This is the right-hand side of the nose on a walk-behind glazing robot. It passes the front axle's load into the chassis: 8 kN upward at the axle.

Measure from the axle centre, back and up.
- Axle boss: 70 mm outside, through the plate at the datum.
- Side-shift cylinder: two M8 flange screws, 52 and 128 up.
- Floor: 20 mm plate, underside 50 below. It lies inboard of you from 130 to 226 back, then widens to 594 mm and passes beneath you.
- Cross member: front face 540 back.
- Bumper: against your front edge, 70 ahead, from 50 below to 42 up.
- Side wall: its front edge meets your outer face at 226 back, up to about 280.
- Hood: its lower edge arches 244 up and laps over you; one M5 screw at 120 back, 260 up.

The oil tank stands just inboard, 50 to 300 back, with its top 157 up. Its level must be readable from outside. 120 a year.

The load enters at the axle and has to reach the cross member 540 mm behind it, so I make nose side and floor rib one piece of 12 mm S355. Bending is greatest at the cross member: 8 kN x 0.54 m = 4.3 kNm. There the rib is 80 mm high and works as a T with half the floor, whose section modulus is about 33 cm³. That gives 130 N/mm².

The underside steps up 20 mm at 226 back, so the plate sits on the wide floor and locates itself. Between 85 and 250 back it rises to 269 mm above the axle, which gives the hood a 25 mm lap and the side wall an edge to be welded to.

A window 30 x 110 mm shows the upper part of the oil tank.

Laser cutting makes the outline, window and boss hole, the last with 0.4 mm of play for welding. The M8 clearance holes are drilled and the M5 hole tapped.

The part in CadQuery (millimetres):

```python
"""Right nose plate. x runs back from the axle and y up from the ground, so the axle centre is at (0, 190); the outer face lies on z = 0."""

import cadquery as cq

SIDES = (-1, 1)  # below, above
WELD_GAP = 0.4  # round a boss in its laser-cut hole
CLEAR = {3: 3.4, 4: 4.5, 5: 5.5, 6: 6.6, 8: 9, 10: 11, 12: 13, 16: 17.5}  # clearance holes
FLOOR_Z = 140
FLOOR_T = 20
DECK_Z = FLOOR_Z + FLOOR_T
BODY_FRONT = 226
WALL_LAP = 25
NOSE_T = 12
NOSE_X = -80
NOSE_TOP = 237
OIL_SLOT = (165, 340, 30, 110, 6)  # in the right nose plate, to read the oil level
BUMPER_T = 10
RIB_TOP = 240
CROSS_X = 540
HOOD_ARCH_Z = 434
HOOD_NOSE_SCREW = (120, 450)
TYRE_D = 380
AXLE_Z = TYRE_D / 2
AXLE_BOSS = (70, 40)
ARM_REACH = 90
SHIFT_BOLT = 38


def plate(corners, t, holes=(), windows=()):
    """A flat plate on XY through corners (x, y) or (x, y, radius), with holes (x, y, d) and windows (x, y, w, h, r)."""
    part = cq.Workplane("XY").polyline([c[:2] for c in corners]).close().extrude(t)
    for x, y, r in [c for c in corners if len(c) > 2]:
        part = part.edges("|Z").edges(cq.selectors.NearestToPointSelector((x, y, t / 2))).fillet(r)
    for x, y, d in holes:
        part = part.cut(cq.Workplane("XY").center(x, y).circle(d / 2).extrude(t))
    for x, y, w, h, r in windows:
        part = part.cut(cq.Workplane("XY").center(x, y).rect(w, h).extrude(t).edges("|Z").fillet(r))
    return part


def nose_plate(windows):
    """Carries the axle, and runs on over the floor as a rib."""
    front, top = NOSE_X + BUMPER_T, HOOD_ARCH_Z + WALL_LAP
    corners = [(front, FLOOR_Z), (BODY_FRONT, FLOOR_Z), (BODY_FRONT, DECK_Z), (CROSS_X, DECK_Z), (CROSS_X, RIB_TOP), (300, RIB_TOP, 40),
               (250, top, 10), (85, top, 60), (-20, 388, 60), (front + 10, 320, 60), (front + 6, NOSE_TOP), (front, NOSE_TOP - 6)]
    holes = [(0, AXLE_Z, AXLE_BOSS[0] + WELD_GAP)] + [(0, AXLE_Z + ARM_REACH + s * SHIFT_BOLT, CLEAR[8]) for s in SIDES]
    return plate(corners, NOSE_T, holes + [(*HOOD_NOSE_SCREW, 5)], windows)


result = nose_plate([OIL_SLOT])
```
